A small toy robot's torso is an open shell that needs a back, 100,000 a year, to close it, steady the arm posts and guide a slider. With x along the torso from the ankle's axis and z towards the back, the shell's rim is 23.6 mm wide and lies at z = -3.9 from x = 22 to 29, then at z = -6.7 to let the arm links out; from x = 64 only the shell's floor is left, at z = -13.2, 41 mm wide at the shoulders, x = 77 to 87. Bosses that rise to z = -3.9 have pilots for 2.3 mm screws at (25.5, ±7.5) and (77.5, ±9.2); arm posts 2.7 mm thick end at z = -2.5 at (71, ±14.5) and (80.1, ±17), the 10 mm wide slider's top runs at z = -6.7, and arm links sweep up to z = -4.1 outside it, with pin heads up to z = -3.2 that stay at least 18 mm off centre and below x = 64. A bar 3 mm thick and 4.6 mm deep swings out through the middle from a pivot at x = 76, z = -11.3, between 39 and 164 degrees from the x axis, two prongs of the ankle press down at z = -1.2 near x = 27.5, 3.4 mm off centre, with 27 N together, and two 0.7 mm lamp leads run up the right side.

The links leave almost no depth, so the back is a flat plate 1.4 mm thick, moulded in ABS because it needs ribs and lugs on both faces.

The swinging bar decides its shape. At its flattest it crosses the plate from about x = 38, and at the other end it passes beyond x = 87. A slot 4.2 mm wide therefore starts at x = 35 and runs out through the shoulder edge.

Four 2.8 mm holes hold the tips of the arm posts, which would otherwise bend as cantilevers. Rails beside the slot reach down to 0.2 mm above the slider and keep it in its track.

A pad 1.3 mm high meets the ankle's prongs close to two screws. The bending there is 13.5 × 4.1 = 55 N mm on 12.7 × 1.4² / 6 = 4.1 mm³, or 13 MPa, which ABS carries.

On the outside, two pairs of lugs clip the leads. Side by side the two leads measure 1.4 mm, and a gap of 1.6 mm would leave them 0.2 mm loose. The lugs therefore stand 0.6 mm apart, and the leads are pressed in one above the other, 1.4 mm high between lugs of 1.6 mm. At x = 72 the upper pair would stand partly over an arm post's hole, with no room above the post's tip, so it stands at x = 75, 1.1 mm clear of the hole. The bracket of the truck's deck passes over it there as the robot folds: it clears these lugs by 0.4 mm, but would clear lugs of 1.8 mm by only 0.2 mm, less than the play of its hinges.

The model, in build123d:

```python
"""Torso back."""

import math
from build123d import *

DRAFT = 1
LEAD_IN = 0.4
CLEAR = 2.6
SIDES = (1, -1)  # left, right
LOWER_LAYER = (-9.7, -6.7)
BACK_LAYER = (-3.9, -2.5)
TORSO_HALF = 11.8
SHOULDER_HALF = 20.5
SHOULDER_X = (63, 87)
TANG_Z = (-1.2, 2)
TANG_TIP = 29
BACK_SCREWS = [(25.5, 7.5), (25.5, -7.5), (77.5, 9.2), (77.5, -9.2)]
LEAD_CLIPS = [(44, -9.3), (75, -14.5)]
UPPER_ROOT, LOWER_ROOT, POST_D = (80.1, 17), (71, 14.5), 2.8


def spot(a, b, level, along):
    return Vector({"z": (a, b, level), "y": (a, level, b), "x": (level, a, b)}[along])


def rect(a0, a1, b0, b1, r=0):
    return [(a0, b0, r), (a1, b0, r), (a1, b1, r), (a0, b1, r)]


def flip_b(outline, side=-1):
    return [(p[0], side * p[1], *p[2:]) for p in outline]


def both_b(half):
    return half + flip_b(half)[::-1]


def loop(outline, level, along="z"):
    """The closed wire of an outline, with its corners rounded."""
    points, corners = [spot(p[0], p[1], level, along) for p in outline], []
    for k, p in enumerate(points):
        r = outline[k][2] if len(outline[k]) > 2 else 0
        back, on = (points[k - 1] - p).normalized(), (points[(k + 1) % len(points)] - p).normalized()
        half = math.radians(back.get_angle(on)) / 2
        reach = r / math.tan(half)
        corners.append((p + back * reach, p + (back + on).normalized() * (r / math.sin(half) - r) if r else None, p + on * reach))
    edges = []
    for k, (first, middle, last) in enumerate(corners):
        if middle is not None:
            edges.append(Edge.make_three_point_arc(first, middle, last))
        following = corners[(k + 1) % len(corners)][0]
        if (following - last).length > 1e-6:
            edges.append(Edge.make_line(last, following))
    return Wire(edges)


def prism(outline, start, end, along="z", draft=DRAFT, edge=0):
    """The outline, drawn at start and extruded to end, narrowing by the draft; edge rounds the far rim."""
    way = spot(0, 0, end - start, along)
    solid = Solid.extrude(Face(loop(outline, start, along)), way)
    if draft:
        walls = [f for f in solid.faces() if abs(f.normal_at().dot(way.normalized())) < 0.5]
        solid = solid.draft(walls, Plane(spot(0, 0, start, along), z_dir=way), draft)
    return solid.fillet(edge, solid.faces().sort_by(Axis((0, 0, 0), way))[-1].edges()) if edge else solid


def rod(at, d, start, end, along="z", draft=DRAFT, edge=0):
    """A round boss or hole of diameter d at start, narrowing toward end."""
    way, long = spot(0, 0, end - start, along), abs(end - start)
    plane = Plane(spot(at[0], at[1], start, along), z_dir=way)
    solid = Solid.make_cone(d / 2, d / 2 - long * math.tan(math.radians(draft)), long, plane) if draft else Solid.make_cylinder(d / 2, long, plane)
    return solid.fillet(edge, solid.faces().sort_by(Axis((0, 0, 0), way))[-1].edges()) if edge else solid


def pad(*sizes, **options):
    add(prism(*sizes, **options))


def pocket(*sizes, **options):
    add(prism(*sizes, **options), mode=Mode.SUBTRACT)


def bore(places, *sizes, **options):
    add([rod(at, *sizes, **options) for at in places], mode=Mode.SUBTRACT)


def hole(places, d, start, end, along="z"):
    """A pin or screw hole without draft."""
    bore(places, d, start, end, along, 0)


def lead_in(places, d, face, toward, along="z"):
    """The chamfer at the mouth of a hole of diameter d that runs from the face toward that level."""
    way = math.copysign(1, toward - face)
    bore(places, d + 2 * LEAD_IN + 0.2, face - way * 0.1, face + way * (LEAD_IN + 0.1), along, 45)


low, high = BACK_LAYER
with BuildPart() as part:
    pad(both_b([(22.3, TORSO_HALF, 2), (58, TORSO_HALF), (67, 17.5), (77, SHOULDER_HALF), (SHOULDER_X[1], SHOULDER_HALF, 3)]), low, high, draft=0)
    pocket([(35, -2.1, 2), (90, -2.1), (90, 2.1), (35, 2.1, 2)], low, high, draft=0)
    for s in SIDES:
        pad(rect(52, 72, s * 3, s * 4.4), low, LOWER_LAYER[1] + 0.2, draft=0)
        pad(rect(81, SHOULDER_X[1], s * 3, s * 4.4), low, LOWER_LAYER[1] + 0.2, draft=0)
        hole(flip_b([LOWER_ROOT, UPPER_ROOT], s), POST_D, low, high)
        lead_in(flip_b([LOWER_ROOT, UPPER_ROOT], s), POST_D, low, high)
    pad(rect(TANG_TIP - 2.5, TANG_TIP - 0.5, -4.6, 4.6), high, TANG_Z[0], draft=0)
    hole(BACK_SCREWS, CLEAR, low, high)
    for x, y in LEAD_CLIPS:  # the lamp leads are pressed between these lugs, one above the other
        for s in SIDES:
            pad(rect(x - 1.5, x + 1.5, y + s * 0.3, y + s * 1.5), high, high + 1.6, draft=0)

result = part.part
```
